The rear leg of a wheeled therapy frame is a flat steel tube, and a swivel castor has to be screwed up into its end. This piece gives the castor its hold.

Take the tube's open rear end as the datum. Inside, the tube is 32.5 wide and 10.3 high with R1.2 corners; its wall is 2.8. The castor's stem is M12 with 12.5 mm of thread. It enters from below on the tube's centre line, 56 from the end, through a clearance hole in the lower wall.

The wheel pushes up with 700 N, 32 mm off the stem's axis, in any direction as it swivels. The tube's end should not stay open to dirt. We build 500 a year.

The tube's wall alone would give M12 less than two turns of thread, so I fill the end with a bar and tap that. Flat bar of 31.75 by 9.525 slides in with 0.75 mm to spare each way. It needs sawing to length, its four long edges rounded to R1.2 to clear the tube's inner corners, and one tapped hole.

It lies on the lower wall. After that wall, 9.7 mm of the stem's thread is left, and the bar takes 9.5 of it. The tip stands 0.2 above the bar, where 0.75 is free.

The bar is 76 long: 56 from the open end to the stem, and 20 beyond. It fills the tube's mouth but for a slit of up to 0.75, so it is welded in all round at that end, while an M12 screw draws it onto the lower wall. The weld shuts out the dirt. The offset wheel tips the stem with 700 × 0.032 = 22 N m, and the bar spreads that along the tube. It is S355.

The part in CadQuery (millimetres):

```python
"""Castor block."""

import cadquery as cq

WALL = 2.8
TUBE_R = 4
EXTENSION_REAR = -605
CASTOR_X = -549
CORE_W = 31.75
CORE_H = 9.525
CASTOR_BLOCK_L = 76

result = (
    cq.Workplane("XY")
    .box(CASTOR_BLOCK_L, CORE_W, CORE_H, centered=(False, True, True))
    .edges("|X")
    .fillet(TUBE_R - WALL)
    .faces(">Z")
    .workplane(origin=(CASTOR_X - EXTENSION_REAR, 0, 0))
    .hole(12)  # M12 castor stem
)
```
